On a lift carriage, four small guide rollers keep it centred between two mast posts. This part holds one roller on the outside of the carriage's arm. Datum: the arm's outer face.
- Roller: 35 mm across, stud M16 with an eccentric collar 20 mm across and 14 mm long, tightened by a nut. Its axis lies level, 39.4 mm from the arm.
- The post's back wall is 57 mm from the arm; only the roller may touch it.
- Roller load: 2.6 kN toward the arm, 18 mm beside the part's middle.
- At full height the upper two also run against fixed stops: up to 3 kN down on the top face, about 41 mm from the arm.
- The bore must be true after the carriage is welded.
- 80 a year.

A short block welded to the arm is the most direct way to carry the roller. It is sawn from S235 flat bar, 55 mm long, 16 mm thick and 40 mm high, and its 20 mm bore is reamed after welding, when the arm has stopped moving.

The 16 mm thickness is 2 mm more than the collar, so the nut clamps the block and not the collar's end. At 55 mm the block stops 2 mm short of the post's wall and leaves 5.6 mm beyond the bore.

The bore is the weak section: 2 x 10 mm of height remain. The roller's 2.6 kN, 18 mm off the middle, makes about 63 MPa there. The stop's 3 kN at 41 mm bends the full 40 mm height at the weld with about 29 MPa.

CAD program (FreeCAD, mm):

```python
"""Side block."""

import FreeCAD as App
import Part
from FreeCAD import Vector

CHANNEL = (100, 60, 8)
MAST_HALF = 195
ARM_X = 115
ARM_T = 15
SIDE_BLOCK = (55, 16, 40)
SIDE_FOLLOWER = (35, 18)
SIDE_COLLAR = (20, 14)

SIDE_FOLLOWER_X = MAST_HALF - CHANNEL[2] - SIDE_FOLLOWER[0] / 2 - 0.1

block = Part.makeBox(*SIDE_BLOCK, Vector(0, -SIDE_BLOCK[1] / 2, -SIDE_BLOCK[2] / 2))
bore = Part.makeCylinder(
    SIDE_COLLAR[0] / 2,
    SIDE_BLOCK[1],
    Vector(SIDE_FOLLOWER_X - ARM_X - ARM_T, -SIDE_BLOCK[1] / 2, 0),
    Vector(0, 1, 0),
)

result = block.cut(bore)
Part.show(result)
```
